- Job: hold the upper end of a spring strut above the front castor of a 71 kg indoor robot. One tower stands on each side.
- Datum: the rocker's pivot axis; distances forward and up.
- Seat: the inner face of an aluminium block, 20 mm to each side of the axis, from 50 below to 18 above. The pivot pin in it has an M8 thread on the axis; the block has an M6 thread 40 below.
- Strut: its upper eye lies 96 forward and 87 up, on a shoulder screw with an M6 end. Its centre line is 12 mm outboard of the block's face.
- Force: 25 N upward at rest, about 41 N at full travel.
- Room: an electronics tray ends 56 forward, with its underside 44 up. The chassis plate lies 50 below.
- Indoors, dry. 600 a year.

The strut's eye is beyond the tray's front edge, so the tower has to go forward under the tray and then up. I cut that crank from flat 5 mm S235; it needs no bend, and turned over, the same piece fits the other side.

The foot lies on the block under the M8 and M6 screws. Two screws 40 mm apart keep it from turning. The upright is 24 mm wide and stands 28 mm ahead of the tray.

The strut pulls 14.3 mm beside the plate's middle: 41 × 14.3 = 0.59 N m. At the eye's hole 18 × 5 mm is left, 75 mm³, which gives 8 MPa. The hole is drilled to 6.1 mm, so the M6 end sits closely and a nut behind clamps the shoulder. Zinc plating is enough indoors.

CAD program (FreeCAD, mm):

```python
"""Strut tower.

y runs backward from the wheels' axle and z up from the floor, so the pivot axis lies at y = -64, z = 155. x = 0 is the middle of the plate's thickness.
"""

import math

import FreeCAD as App
import Part
from FreeCAD import Vector

CLEAR = {3: 3.4, 4: 4.5, 5: 5.5, 6: 6.6, 8: 9}  # ISO 273 medium
PLATE_Z = 100
PLATE_T = 5
PLATE_TOP = PLATE_Z + PLATE_T
TRAY_HALF = 120
PIVOT_Y = -64
PIVOT_Z = 155
STRUT_Y = -160
STRUT_Z = 142
STRUT_L = 100
STRUT_HOLE = 6.1
TOWER_T = 5
TOWER_W = 24
TOWER_SCREW_Z = 115


def rounded(corners, x):
    """A face through corners (y, z, radius) in the plane at x."""
    points = [Vector(x, y, z) for y, z, radius in corners]
    arcs = []
    for i, (y, z, radius) in enumerate(corners):
        corner = points[i]
        to_last = (points[i - 1] - corner).normalize()
        to_next = (points[(i + 1) % len(points)] - corner).normalize()
        half = to_last.getAngle(to_next) / 2
        reach = radius / math.tan(half)
        middle = (to_last + to_next).normalize() * (radius / math.sin(half) - radius)
        arcs.append((corner + to_last * reach, corner + middle, corner + to_next * reach))
    edges = []
    for i, (start, middle, end) in enumerate(arcs):
        edges.append(Part.Arc(start, middle, end).toShape())
        edges.append(Part.LineSegment(end, arcs[(i + 1) % len(arcs)][0]).toShape())
    return Part.Face(Part.Wire(edges))


STRUT_TOP = STRUT_Z + STRUT_L

back, front, low, knee, top = PIVOT_Y + 15, STRUT_Y - TOWER_W / 2, PLATE_TOP + 1, PIVOT_Z + 15, STRUT_TOP + TOWER_W / 2
outline = rounded([(back, low, 4), (back, knee, 8), (-TRAY_HALF, knee, 20), (front + TOWER_W, knee + 22, 20), (front + TOWER_W, top, 10), (front, top, 10), (front, knee + 6, 30), (PIVOT_Y - 20, low, 20)], -TOWER_T / 2)
tower = outline.extrude(Vector(TOWER_T, 0, 0))
for d, (y, z) in ((CLEAR[8], (PIVOT_Y, PIVOT_Z)), (CLEAR[6], (PIVOT_Y, TOWER_SCREW_Z)), (STRUT_HOLE, (STRUT_Y, STRUT_TOP))):
    tower = tower.cut(Part.makeCylinder(d / 2, TOWER_T + 2, Vector(-TOWER_T / 2 - 1, y, z), Vector(1, 0, 0)))

result = tower
Part.show(result)
```
